Tubes of 35 to 76 mm roll on this piece while a hand cutter is swung round them, and it turns on a fixed hardened pin, 4 mm thick, between two cheeks 24 mm apart. The cheeks reach up to 6.5 mm from the pin's axis toward the tube, which may touch only the roller, and elsewhere the nearest wall is 9.6 mm from the axis. The cut lies midway between the cheeks; the tube presses there with up to 2 kN, and a flared end, its rim 1.5 mm proud, must find room on one side within 10 mm of the cut, on wet sites and in 20,000 pieces a year.

The roller carries 2 kN on a thin pin and must not be dented by the tube, so it is bearing steel 100Cr6, turned from bar, hardened and ground, then nickel plated against rust.

At 18 mm across it stands at least 2.5 mm above the cheeks and keeps 0.6 mm from the nearest wall. It is 23.5 mm long, which leaves 0.5 mm of end play. The 4.1 mm bore runs on the pin at 2000 / (4 x 23.5) = 21 MPa.

The flare's groove starts 2.5 mm from the cut, so the tube is still carried right under the wheel. It slopes down to a 12 mm neck and ends in a square shoulder at 8.5 mm. That gives the 1.5 mm rim 3 mm of depth. A 0.6 mm radius at the shoulder's foot avoids a sharp corner in the hardening.

The part in FreeCAD (millimetres):

```python
"""Outer roller."""

import math

import FreeCAD as App
import Part
from FreeCAD import Vector

PIN_D = 4
ROLLER_L = 23.5
ROLLER_BORE = PIN_D + 0.1
OUTER_D = 18
OUTER_NECK = 12
FLANGE_Z, NECK_Z, CONE_Z, ROOT_R = 8.5, 5.75, 2.5, 0.6
d = OUTER_D
neck_d = OUTER_NECK

p1 = Vector(d / 2, 0, FLANGE_Z)
p2 = Vector(neck_d / 2 + ROOT_R, 0, FLANGE_Z)
p3 = Vector(neck_d / 2, 0, FLANGE_Z - ROOT_R)
p4 = Vector(neck_d / 2, 0, NECK_Z)
p5 = Vector(d / 2, 0, CONE_Z)
root_offset = ROOT_R * (1 - math.sqrt(0.5))
root_mid = Vector(neck_d / 2 + root_offset, 0, FLANGE_Z - root_offset)

profile = Part.Wire([
    Part.LineSegment(p1, p2).toShape(),
    Part.Arc(p2, root_mid, p3).toShape(),
    Part.LineSegment(p3, p4).toShape(),
    Part.LineSegment(p4, p5).toShape(),
    Part.LineSegment(p5, p1).toShape(),
])
groove = Part.Face(profile).revolve(Vector(0, 0, 0), Vector(0, 0, 1), 360)

bottom = Vector(0, 0, -ROLLER_L / 2)
roller = Part.makeCylinder(d / 2, ROLLER_L, bottom)
rims = [e for e in roller.Edges if isinstance(e.Curve, Part.Circle)]
roller = roller.makeChamfer(0.4, rims)
roller = roller.cut(groove)
roller = roller.cut(Part.makeCylinder(ROLLER_BORE / 2, ROLLER_L, bottom))

result = roller
Part.show(result)
```
